Design the ring at the foot of our turning column. It holds the cup of the lower tapered roller bearing and joins the column to its foot plate. Zero is the column's underside, and z goes up.

- Bearing cup: 100 mm outside, its back face at z = 34, pushed in from below.
- Column tube: 140 mm outside, 4 mm wall, starts at z = 62; welded.
- Foot plate: 20 mm thick, from z = 0, with a 140.4 mm hole; welded.
- Two upright ribs, 12 mm thick and 91 mm apart inside, meet its rear from z = 20 upwards; welded.
- A rubber seal lip runs on the underside at about 131 mm diameter.

The bearing brings 5.2 kN sideways and 2.6 kN of weight. Grease must get in above the bearing from outside. 60 a year.

Welds close to a bearing seat decide this piece: the seat can only be true if it is bored after welding, so the ring needs wall to spare. It is turned from thick S235 tube, 140 mm outside, which welds well and leaves 20 mm of wall round the seat.

The seat is 99.96 mm, a light press on the cup, and ends at z = 34 in a shoulder. Above it the bore is 92 mm, so the cup bears on a ledge 4 mm wide. That is about 1,200 mm², or 2.2 MPa under the column's weight.

An 8 mm spigot of 131.6 mm enters the tube's 132 mm bore and centres it for welding. At the foot, a 3 mm chamfer takes the foot plate's weld, which can then be dressed flush. The flat face inside it still reaches 134 mm, enough for the seal's lip. A 6 mm hole at z = 48 takes a grease nipple above the cup.

The part in CadQuery (millimetres):

```python
"""Lower bearing housing."""

import cadquery as cq

LOWER_TAPER = (70, 100, 20)
Z_LOWER_TAPER = 802
Z_SLEW_GREASE = (836, 1215)
COLUMN_D = 140
COLUMN_WALL = 4
COLUMN_SPIGOT = 8
HOUSING_BORES = (92, 86)
Z_COLUMN_FOOT = 788
Z_TUBE_FOOT = 850
WELD_GAP = 0.2
WELD_CHAMFER = 3
PRESS = 0.04


def seat_of(bearing):
    """The radius of a bore that grips this bearing's outer ring."""
    return (bearing[1] - PRESS) / 2


top, seat = Z_TUBE_FOOT - Z_COLUMN_FOOT, Z_LOWER_TAPER + LOWER_TAPER[2] - Z_COLUMN_FOOT
spigot, r = COLUMN_D / 2 - COLUMN_WALL - WELD_GAP, seat_of(LOWER_TAPER)

housing = (
    cq.Workplane("XY")
    .circle(COLUMN_D / 2)
    .extrude(top)
    .faces("<Z").edges().chamfer(WELD_CHAMFER)
    .faces(">Z").workplane()
    .circle(spigot)
    .extrude(COLUMN_SPIGOT)
    .faces(">Z").edges().chamfer(1)
    .faces("<Z").workplane()
    .cboreHole(HOUSING_BORES[0], 2 * r, seat)
    .faces("<Z").edges(cq.selectors.RadiusNthSelector(0)).chamfer(1)
)

grease_hole = (
    cq.Workplane("XZ", origin=(0, -COLUMN_D / 2, Z_SLEW_GREASE[0] - Z_COLUMN_FOOT))
    .circle(6 / 2)
    .extrude(-COLUMN_D / 2)
)

result = housing.cut(grease_hole)
```
